A floating planet carrier has to drive the next stage of its reducer through this sun. It passes 35 N·m, or 44 at the motor's limit, at 83 rpm and in both directions, in grease.

Let z = 0 be the near end of the three planets it drives; they reach to z = 16.5. They have 27 teeth, module 1, 25°, shift −0.2, on a radius of 22.5 mm, in a ring of 72. The sun's shift is +0.2.

The carrier that turns it lies from z = 23.6 to 31.6. Its hollow is broached to the same tooth form and is 18.97 mm across where it grips the tooth tips. On the way the sun passes a hole of 26 mm.

Neighbouring suns end at z = −0.5 and begin again at z = 32.4. They may serve as end stops. 5,000 are needed a year.

With planets of 27 teeth in a ring of 72, the sun has 72 − 2 × 27 = 18 teeth. I hob them over the whole length, so the same teeth mesh with the planets at one end and are driven by the carrier's hollow at the other. No key or weld is needed.

The tips are 20.2 mm across. Over the last 7.7 mm they are stepped down and ground to 19.0, a press of 0.03 mm in the hollow. The tips centre the sun, and the flanks carry the torque. Reversing could work such a fit loose, but the neighbouring suns stand just beyond each end and keep it in place.

A length of 31 mm runs from z = 0.3 to 31.3, so it covers almost the full width of the planets and stays 0.3 mm below the carrier's face. At 44 N·m each planet takes about 1.6 kN at the teeth, so the steel is 16MnCr5, case hardened all over.

The model, in build123d:

```python
"""Middle sun. Here z = 0 is its own near end, which in the reducer lies at z = 0.3 from the near end of the planets."""

import math
from build123d import *

SUN_FORM, PLANET_FORM = dict(module=1, pressure=25, shift=0.2), dict(module=1, pressure=25, shift=-0.2)
RING = dict(PLANET_FORM, teeth=72, tip=37.05, root=34.95)  # the hollow of the ring
TOOTH_PLAY, BORE_CHAMFER = 0.05, 0.4  # the play comes off each gear's tooth


def stage(sun, count, face, disc, pin, cheek=0):
    """A planetary stage: its sun's teeth, its planets' number and width, its carrier's disc, its pins, and the second cheek of a cage."""
    planet = (RING["teeth"] - sun) // 2
    return dict(sun=dict(SUN_FORM, teeth=sun, tip=sun / 2 + 1.1), planet=dict(PLANET_FORM, teeth=planet), orbit=(sun + planet) / 2, ratio=1 + RING["teeth"] / sun,
                count=count, face=face, disc=disc, pin=pin, cheek=cheek)


MIDDLE = stage(18, 3, 16.5, 7, (10, 28), 6)
FAST = stage(12, 3, 10, 8, (8, 16))
SUN_STEP = 0.6
SUN_SINK = 0.3
MIDDLE_SUN_L = 31


def polar(r, degrees):
    return r * math.cos(math.radians(degrees)), r * math.sin(math.radians(degrees))


def outline(*corners):
    """A closed sketch through corners (u, v) or (u, v, fillet radius)."""
    points = [c[:2] for c in corners]
    turn = sum(a[0] * b[1] - b[0] * a[1] for a, b in zip(points, points[1:] + points[:1]))
    with BuildSketch(mode=Mode.PRIVATE) as sketch:
        Polygon(*(points if turn > 0 else points[::-1]), align=None)
        for c in corners:
            if len(c) > 2:
                fillet(sketch.vertices().sort_by_distance((c[0], c[1], 0))[0], c[2])
    return sketch.sketch


def section(corners):
    """The half section (r, z) of a round piece, ready to revolve about z."""
    return Plane.XZ * outline(*corners)


def half_tooth(r, module, teeth, shift=0, play=0, pressure=20, helix=0, **_):
    """Half the angle that an involute tooth takes at radius r, in degrees."""
    normal, lean = math.tan(math.radians(pressure)), math.cos(math.radians(helix))
    pitch, across = module * teeth / 2 / lean, math.atan(normal / lean)
    here = math.acos(min(1, pitch * math.cos(across) / r))
    return math.degrees((math.pi / 2 + 2 * shift * normal) / teeth - play / 2 / pitch + math.tan(across) - across - math.tan(here) + here)


def gear_radii(module, teeth, shift=0, tip=None, root=None, pressure=20, **_):
    """Root, start of the involute, and tip."""
    pitch = module * teeth / 2
    root = root or pitch + module * (shift - 1.25)
    return root, max(root, pitch * math.cos(math.radians(pressure))), tip or pitch + module * (shift + 1)


def gear_outline(gear, play, turn=0):
    """A spur gear with a tooth on +x; a negative play gives the hollow that takes it."""
    root, low, tip = gear_radii(**gear)
    flank = [(r, half_tooth(r, play=play, **gear)) for r in (low, (2 * low + tip) / 3, tip)]
    step = 360 / gear["teeth"]
    with BuildSketch(mode=Mode.PRIVATE) as sketch:
        with BuildLine():
            for k in range(gear["teeth"]):
                at = turn + k * step
                for side in (-1, 1):
                    ThreePointArc(*[polar(r, at + side * a) for r, a in flank])
                    if low > root:
                        Line(polar(root, at + side * flank[0][1]), polar(low, at + side * flank[0][1]))
                ThreePointArc(*[polar(tip, at + side * flank[2][1]) for side in (-1, 0, 1)])
                ThreePointArc(polar(root, at + flank[0][1]), polar(root, at + step / 2), polar(root, at + step - flank[0][1]))
        make_face()
    return sketch.sketch


def gear_blank(gear, length, seat=0):
    """The outside from z = 0 up, with chamfered tips; a sun has a stepped seat of that length at the top."""
    tip = gear_radii(**gear)[2]
    top = tip - SUN_STEP if seat else tip
    return [(tip - 0.5, 0), (tip, 0.5), *([(tip, length - seat), (top, length - seat)] if seat else []), (top, length - 0.5), (top - 0.5, length)]


gear = MIDDLE["sun"]
length = MIDDLE_SUN_L
bore = 0
seat = FAST["disc"] - SUN_SINK

r = bore / 2
inside = [(r + BORE_CHAMFER, length), (r, length - BORE_CHAMFER), (r, BORE_CHAMFER), (r + BORE_CHAMFER, 0)] if bore else [(0, length), (0, 0)]
with BuildPart() as part:
    extrude(gear_outline(dict(gear, tip=gear_radii(**gear)[2] + 0.05), TOOTH_PLAY), length)
    revolve(section(gear_blank(gear, length, seat) + inside), Axis.Z, mode=Mode.INTERSECT)

result = part.part
```
